A toy hovercraft's deck lifts straight up, but its camera has to stay on the hull. We need a block that carries the camera in the bow and completes the deck's nose around it.

From the floor and centre plane, y astern: the lens's face is centred at y -71, z 47 and looks forward, 15° up. Its head is 10.4 mm across and 3.5 mm long, the barrel behind 8.4 mm across, to 12 mm back. Circuit boards fill the space from y -60.5 back. The camera weighs 3.3 g and pulls forward with 10 N in a crash.

The hull offers a floor at z 25.5 under its rim at z 35.5. Hull and deck will follow your shape with 0.2 mm gaps. Deck magnets limit you to x ±20. The nose starts at y -77 at the rim and leans back 19° up to z 38.7; from there it rises astern at 38° from level, up to a brow whose face lies 1.6 mm behind the lens's. Expect splashes. Yearly need: 30,000.

The deck has to rise past this block, so nothing above the rim may widen. I make it 26 mm wide at the rim and let it narrow by 2 degrees above and below, which also lets a bead-foam tool part at the rim's height. Foam suits the job: it weighs next to nothing and cushions the lens.

The top is cut off along the lens's axis. That leaves a half-round cradle, so the camera is laid in from above with its boards already on, and the deck closes over the other half. The cradle is stepped, 10.4 mm for the head and 8.4 mm for the barrel, and the step sets how far back the camera sits.

The back face is at y -62, clear of the boards. Glue holds the camera: about 100 mm² at 0.2 MPa gives 20 N against 10 N in a crash. The same glue, a waterproof contact cement, holds the block in the hull: on 25 x 14 mm of floor and on both sides up to z 30.5, 14 x 5 mm each, about 490 mm² in all. From z 30.5 up the deck lies against the sides, so they must stay free of glue there or it won't lift. The front follows the nose, so the seam is all that shows. It isn't tight, though: it is 0.2 mm wide and falls 15° astern, so splashes can run along the barrel to the boards. The block can't keep them dry, and bare boards would short or corrode. So before the camera is laid in, its boards and soldered leads get a coat of acrylic circuit-board lacquer, about 0.05 mm thick, which has to dry first. Lens and barrel are masked for it: the view stays clear, and the glue grips the barrel itself. The coat takes only 0.05 of the 1.5 mm between the boards and the back face.

The model, in build123d:

```python
"""Camera block."""

import math
from functools import cache
from build123d import *

SIDES = (-1, 1)  # starboard, port
FOAM_DRAFT = 2
FOAM_GAP = 0.2  # between foam pieces that part
ON_BASE = (Align.CENTER, Align.CENTER, Align.MIN)
HULL_L, HULL_W = 198, 138
RIM_Z = 35.5
LEDGE_Z = 30.5
INNER_R = 1.5
DECK_Z, DECK_W = 50, 98
NOSE_Y, NOSE_FLAT, NOSE_R, NOSE_SHOULDER_R = -78, 1, 60, 34
DECK_LEAN = 19
WING_Y, WING_SLOPE, WING_BLEND = -49.5, 25, 4
RAMP_Y, RAMP_END_Z, RAMP_R = 8, 37, 30
LIFT_X, LIFT_Y = 26, -16
RING_R, RING_LEAN, RING_BLEND = 28.2, 4.5, 2
EDGE_R = 0.8
HOOD_Z, HOOD_TOP_W, HOOD_LEAN, HOOD_Y, HOOD_SLOPE = 55, 31.2, 8, (-55, -41), 38
BROW_FOOT_W, BROW_FOOT_Z, BROW_Z, BROW_R, BROW_SET_BACK, BROW_EDGE_R, BROW_BLEND = 24, 43.5, 44.6, 10, 1.6, 1.5, 1.5
LENS_Y, LENS_Z, CAMERA_TILT = -71, 47, 15
LENS_D = 10.4
LENS_L = 3.5
BARREL_D, BARREL_L = 8.4, 12
BLOCK_W, BLOCK_Y, BLOCK_Z = 26, -62, 25.5
DUCT_Y, DUCT_L = 44, 33
DUCT_END = DUCT_Y + DUCT_L
CAMERA_PLANE = Plane((0, LENS_Y, LENS_Z), x_dir=(1, 0, 0), z_dir=(0, -math.cos(math.radians(CAMERA_TILT)), math.sin(math.radians(CAMERA_TILT))))
LIFT_AXES = [(side * LIFT_X, LIFT_Y) for side in SIDES]
DECK_END = DUCT_Y - 1.5 * FOAM_GAP


def tan(degrees):
    return math.tan(math.radians(degrees))


def middle(span):
    return (span[0] + span[1]) / 2


def length(span):
    return span[1] - span[0]


def station(y):
    """The plane across the craft at y; its normal points to the bow."""
    return Plane.XZ.offset(-y)


def boat_plan(width, front, back, front_r, shoulder_r, back_r=0):
    """A plan with a round front, two shoulders and straight sides."""
    half = width / 2
    corner = front + front_r - math.sqrt(front_r**2 - half**2)
    with BuildSketch() as plan:
        with BuildLine():
            ThreePointArc((-half, corner), (0, front), (half, corner))
            Polyline((half, corner), (half, back), (-half, back), (-half, corner))
        make_face()
        fillet(plan.vertices().group_by(Axis.Y)[0], shoulder_r)
        if back_r:
            fillet(plan.vertices().group_by(Axis.Y)[-1], back_r)
    return plan.sketch


def patch(x_span, y_span, radius):
    """A rectangle with round corners."""
    with BuildSketch() as outline:
        with Locations((middle(x_span), middle(y_span))):
            RectangleRounded(abs(length(x_span)), length(y_span), radius)
    return outline.sketch


def across(width):
    return -width / 2, width / 2


def drafted(outline, start, end, draft=FOAM_DRAFT):
    """An outline drawn from height start to height end, narrowing on its way (widening, if draft is negative)."""
    with BuildPart() as prism:
        for face in outline.faces():
            extrude(Pos(0, 0, start) * face, amount=abs(end - start), dir=(0, 0, math.copysign(1, end - start)), taper=draft)
    return prism.part


def side_profile(points, width, blends=()):
    """A body of that width whose side view runs through points (y, z); blends: (index of a corner, radius)."""
    with BuildPart() as body:
        with BuildSketch(Plane.YZ) as view:
            Polygon(*points, align=None)
            for index, radius in blends:
                fillet(view.vertices().sort_by_distance((*points[index], 0))[0], radius)
        extrude(amount=width / 2, both=True)
    return body.part


def deck_plan(grow=0.0, back=DECK_END):
    return boat_plan(DECK_W + 2 * grow, NOSE_Y - grow, back, NOSE_R + grow, NOSE_SHOULDER_R + grow)


def deck_spigot(grow, bottom):
    """What of the deck lies below the rim; grown, it is the hull's recess."""
    with BuildPart() as spigot:
        add(drafted(deck_plan(grow, DECK_END + grow), RIM_Z, bottom))
        split(bisect_by=Plane((0, NOSE_Y + NOSE_FLAT - grow, RIM_Z), z_dir=(0, 1, tan(FOAM_DRAFT))))
        with Locations(*[(x, y, bottom) for x, y in LIFT_AXES]):
            Cone(RING_R + grow - (RIM_Z - bottom) * tan(FOAM_DRAFT), RING_R + grow, RIM_Z - bottom, rotation=(0, 0, -90), align=ON_BASE)
    return spigot.part


def block_room(grow):
    """The camera block's sides and back, widest at the rim; grown, it is the pocket in the hull."""
    outline = patch(across(BLOCK_W + 2 * grow), (NOSE_Y - 10, BLOCK_Y + grow), INNER_R + grow)
    with BuildPart() as room:
        add(drafted(outline, RIM_Z, BLOCK_Z))
        add(drafted(outline, RIM_Z, HOOD_Z))
    return room.part


def leaning_nose(top, back=DECK_END):
    """The deck's leaning wall, from the rim up to that height."""
    with BuildPart() as nose:
        add(drafted(deck_plan(0, DUCT_END), RIM_Z, top, DECK_LEAN))
        split(bisect_by=Plane((0, NOSE_Y + NOSE_FLAT, RIM_Z), z_dir=(0, 1, -tan(DECK_LEAN))))
        split(bisect_by=Plane((0, back, RIM_Z), z_dir=(0, -1, -tan(FOAM_DRAFT))))
    return nose.part


def above(shape, z):
    return shape.edges().filter_by(lambda edge: edge.bounding_box().min.Z > z)


def creases(shape, edges):
    """Those edges at which two faces meet at an angle."""
    turn = lambda edge, faces: faces[0].normal_at(edge @ 0.5).get_angle(faces[1].normal_at(edge @ 0.5))
    return [edge for edge in edges if len(faces := [f for f in shape.faces() if edge in f.edges()]) == 2 and turn(edge, faces) > 10]


def valleys(shape):
    """The creases that are hollow."""
    def hollow(edge):
        first, second = (face.normal_at(edge @ 0.5) for face in shape.faces() if edge in face.edges())
        return shape.is_inside(edge @ 0.5 + (first - second).normalized() * 0.05)
    return [edge for edge in creases(shape, shape.edges()) if hollow(edge)]


@cache
def deck_skin():
    """The outside of deck and camera block as one solid."""
    tip = NOSE_Y - 1
    view = [(tip, LEDGE_Z), (DUCT_Y, LEDGE_Z), (DUCT_Y, RAMP_END_Z), (RAMP_Y, DECK_Z), (WING_Y, DECK_Z), (tip, DECK_Z - (WING_Y - tip) * tan(WING_SLOPE))]
    top = side_profile(view, HULL_W, [(3, RAMP_R), (4, WING_BLEND)])
    with BuildPart() as wings:
        add(leaning_nose(DECK_Z + 1))
        with Locations(*[(x, y, RIM_Z) for x, y in LIFT_AXES]):
            Cone(RING_R, RING_R - (DECK_Z + 1 - RIM_Z) * tan(RING_LEAN), DECK_Z + 1 - RIM_Z, rotation=(0, 0, -90), align=ON_BASE)
        fillet(valleys(wings.part), RING_BLEND)
        add(top, mode=Mode.INTERSECT)
        fillet(creases(wings.part, above(wings.part, RIM_Z + 0.5)), EDGE_R)

    with BuildPart() as hood:
        add(leaning_nose(HOOD_Z + 1, HOOD_Y[1] + 1))
        foot = HOOD_TOP_W / 2 + (HOOD_Z - LEDGE_Z) * tan(HOOD_LEAN)
        with BuildSketch(station(0)):
            Polygon((-foot, LEDGE_Z), (foot, LEDGE_Z), (HOOD_TOP_W / 2, HOOD_Z), (-HOOD_TOP_W / 2, HOOD_Z), align=None)
        extrude(amount=HULL_L / 2, mode=Mode.INTERSECT)
        view = [(tip, LEDGE_Z), (0, LEDGE_Z), (0, HOOD_Z + 1), (HOOD_Y[0] + 1 / tan(HOOD_SLOPE), HOOD_Z + 1), (tip, HOOD_Z - (HOOD_Y[0] - tip) * tan(HOOD_SLOPE))]
        add(side_profile(view, HULL_W), mode=Mode.INTERSECT)
        fillet(creases(hood.part, above(hood.part, RIM_Z + 0.5).filter_by(lambda edge: edge.bounding_box().max.Y > HOOD_Y[0] - 1)), EDGE_R)

    # The brow over the lens: a bell-shaped face square to the lens, drawn back into the hood
    with BuildPart() as brow:
        drop = BROW_Z - BROW_FOOT_Z
        flank = math.atan2(drop, BROW_FOOT_W / 2) + math.asin(BROW_R / math.hypot(drop, BROW_FOOT_W / 2))
        touch = (BROW_R * math.sin(flank), BROW_R * math.cos(flank))
        skirt = (BROW_FOOT_W / 2 + 2 / math.tan(flank), -drop - 2)
        with BuildSketch(station(LENS_Y - 5)):
            with BuildLine():
                ThreePointArc((touch[0], BROW_Z + touch[1]), (0, BROW_Z + BROW_R), (-touch[0], BROW_Z + touch[1]))
                Polyline(*[(x, BROW_Z + z) for x, z in ((-touch[0], touch[1]), (-skirt[0], skirt[1]), skirt, touch)])
            make_face()
        extrude(amount=HOOD_Y[0] - LENS_Y + 6, dir=(0, 1, 0))
        split(bisect_by=CAMERA_PLANE.offset(-BROW_SET_BACK), keep=Keep.BOTTOM)
        fillet(brow.faces().sort_by(Axis.Y)[0].edges().filter_by(lambda edge: edge.center().Z > BROW_FOOT_Z), BROW_EDGE_R)

    with BuildPart() as skin:
        add([hood.part, brow.part])
        fillet(valleys(skin.part), BROW_BLEND)
        add([wings.part, deck_spigot(0, LEDGE_Z)])
    return skin.part


def lens_bore(diameter, start, end):
    """A cylinder on the camera's axis, between two depths behind the lens's face."""
    with BuildPart() as bore:
        with BuildSketch(CAMERA_PLANE.offset(-start)):
            Circle(diameter / 2)
        extrude(amount=start - end)
    return bore.part


def under_lens(rise):
    """The plane through the camera's axis on which deck and camera block part."""
    return Plane(CAMERA_PLANE.origin + CAMERA_PLANE.y_dir * rise, z_dir=CAMERA_PLANE.y_dir)


with BuildPart() as block:
    add([deck_skin(), deck_spigot(0, BLOCK_Z)])
    add(block_room(0), mode=Mode.INTERSECT)
    split(bisect_by=under_lens(0), keep=Keep.BOTTOM)  # this seam lets splashes in, so the camera's boards are lacquered
    add([lens_bore(LENS_D, -3, LENS_L), lens_bore(BARREL_D, LENS_L, BARREL_L)], mode=Mode.SUBTRACT)

result = block.part
```
